A short link joins the sprung bar of a robot's half axle to the wheel's bearing housing.

- Bar: 30 mm square with 5 mm corner radii, two sides parallel to the line between the axes. It passes right through and is joined all round on both faces.
- Housing: 70 mm from the bar, axes parallel. Its neck is 72 mm in diameter and 19 mm long, with one flat 35 mm from its axis, facing the bar. An 82 mm shoulder rests on the arm's outer face.
- Peak load: 3 kN up and 1.5 kN outward at the ground, 250 mm below the wheel axis and 69 mm outside the arm's outer face, with the arm 29° below level.
- Outdoors, in mud. 200 a year.

The wheel stands well outside the arm, so the peak load twists it more than it bends it in its own plane. At the waist between the two holes the load comes to about 530 N m of twist and 360 N m of bending out of plane. On 69 × 15 mm that makes about 250 MPa combined. A 12 mm plate would reach some 380 MPa and yield, so the arm is 15 mm S355. The housing's 19 mm neck still passes through.

A flat outline suits the laser. The ends are 60 and 82 mm in diameter, joined by tangents; the larger matches the housing's shoulder. Both holes are then milled in one set-up, which keeps them parallel and 70 mm apart, with 0.2 mm of play.

The square hole has 3 mm bevels on both faces for its welds. The round hole keeps a flat that sets the housing's angle, and has a 0.5 mm lead-in on the outer face.

CAD program (build123d, mm):

```python
"""Swing arm. x runs from the bar's axis to the housing's; z = 0 is the inner face, and the outer face is on top."""

from math import asin, cos, degrees, radians, sin
from build123d import *

ARM_LENGTH = 70
LEAD_IN = 0.5
ARM_T = 15
ARM_PIVOT_D = 60
ARM_WHEEL_D = 82
WELD_GROOVE = 3  # bevel under the bar's welds
WELD_PLAY = 0.2
BAR, BAR_R = 30, 5
HOUSING_END_D, HOUSING_FLAT = 72, 35  # the flat clocks the housing in the arm


def polar(radius, angle):
    return radius * cos(radians(angle)), radius * sin(radians(angle))


def clocked_hole(play):
    """The hole for an end of the housing, with its flat toward -x."""
    with BuildSketch() as hole:
        Circle((HOUSING_END_D + play) / 2)
        with Locations((-HOUSING_FLAT - play / 2, 0)):
            Rectangle(HOUSING_END_D, HOUSING_END_D, align=(Align.MAX, Align.CENTER), mode=Mode.SUBTRACT)
    return hole.sketch


def bar_socket(offset=0):
    """The hole for the bar, or an outline that lies so far outside it."""
    grown = WELD_PLAY / 2 + offset
    with BuildSketch() as socket:
        RectangleRounded(BAR + 2 * grown, BAR + 2 * grown, BAR_R + grown)
    return socket.sketch


def arm_outline():
    side = 90 + degrees(asin((ARM_WHEEL_D - ARM_PIVOT_D) / 2 / ARM_LENGTH))
    (ax, ay), (bx, by) = polar(ARM_PIVOT_D / 2, side), polar(ARM_WHEEL_D / 2, side)
    bx += ARM_LENGTH
    with BuildSketch() as outline:
        with BuildLine():
            ThreePointArc((ax, ay), (-ARM_PIVOT_D / 2, 0), (ax, -ay))
            Line((ax, -ay), (bx, -by))
            ThreePointArc((bx, -by), (ARM_LENGTH + ARM_WHEEL_D / 2, 0), (bx, by))
            Line((bx, by), (ax, ay))
        make_face()
    return outline.sketch


with BuildPart() as arm:
    extrude(arm_outline(), amount=ARM_T)
    extrude(bar_socket(), amount=ARM_T, mode=Mode.SUBTRACT)
    extrude(Pos(ARM_LENGTH, 0) * clocked_hole(WELD_PLAY), amount=ARM_T, mode=Mode.SUBTRACT)
    back, front = (face.inner_wires().sort_by(Axis.X) for face in arm.faces().filter_by(Plane.XY).sort_by(Axis.Z))
    chamfer(back[0].edges() + front[0].edges(), WELD_GROOVE)
    chamfer(arm.faces().sort_by(Axis.Z)[-1].inner_wires().sort_by(Axis.X)[-1].edges(), LEAD_IN)

result = arm.part
```
